A 0.2 kg camera barrel tilts 30 degrees each way between two plastic arms, with a motor on one side and a small ball bearing on the other. Design the fixed stub for the bearing side. The arm is 6 mm thick and has a 10.2 mm hole. The bearing sits in the barrel with its face 1 mm from the arm's inner side; its bore is 5 mm, its width 5 mm, and its inner ring measures 8.5 mm outside. The stub goes in from outside the arm, must not touch the outer ring, and must come out again when the camera is changed. Five a year.

Everything here is round and on one axis, so I turn it from 6061-T6 bar in one chucking, which keeps the steps concentric. The load is a few newtons; the bearing's bore sets the size, not strength.

From outside inward there is a head of 20 mm diameter and 3 mm thickness, which stops against the arm. A 10 mm shank fills the arm's 6 mm. Then comes a collar 7 mm across and 1 mm long. It bridges the gap and, being smaller than 8.5 mm, touches only the inner ring. The last 5 mm measure 4.98 mm and slide into the bearing, with a small chamfer to lead them in.

The shank has 0.1 mm of play all round, so the motor sets the axis and nothing binds. A bead of silicone holds the stub and can be cut.

The part in build123d (millimetres):

```python
"""Pivot cap."""

from functools import cache
from build123d import *

YOKE_T = 6


def outline(*corners):
    """A flat face through (x, y) or (x, y, corner radius)."""
    face = Face(Wire.make_polygon([c[:2] for c in corners]))
    for corner in corners:
        if len(corner) > 2:
            face = face.fillet_2d(corner[2], [face.vertices().sort_by_distance(corner[:2])[0]])
    return face


def turned(profile, at=Location(), mode=Mode.ADD):
    """Revolves (radius, z) about z."""
    revolve(at * (Plane.XZ * outline(*profile)), Axis.Z.located(at), mode=mode)


PIVOT_PROFILE = [(10, 0), (5, 0), (5, YOKE_T), (3.5, YOKE_T), (3.5, YOKE_T + 1), (2.49, YOKE_T + 1), (2.49, YOKE_T + 5.7), (2.2, YOKE_T + 6)]
PIVOT_HEAD = 3


@cache
def make_pivot_cap():
    with BuildPart() as cap:
        turned([(0, -PIVOT_HEAD), (PIVOT_PROFILE[0][0], -PIVOT_HEAD), *PIVOT_PROFILE, (0, PIVOT_PROFILE[-1][1])])
    return cap.part


result = make_pivot_cap()
```
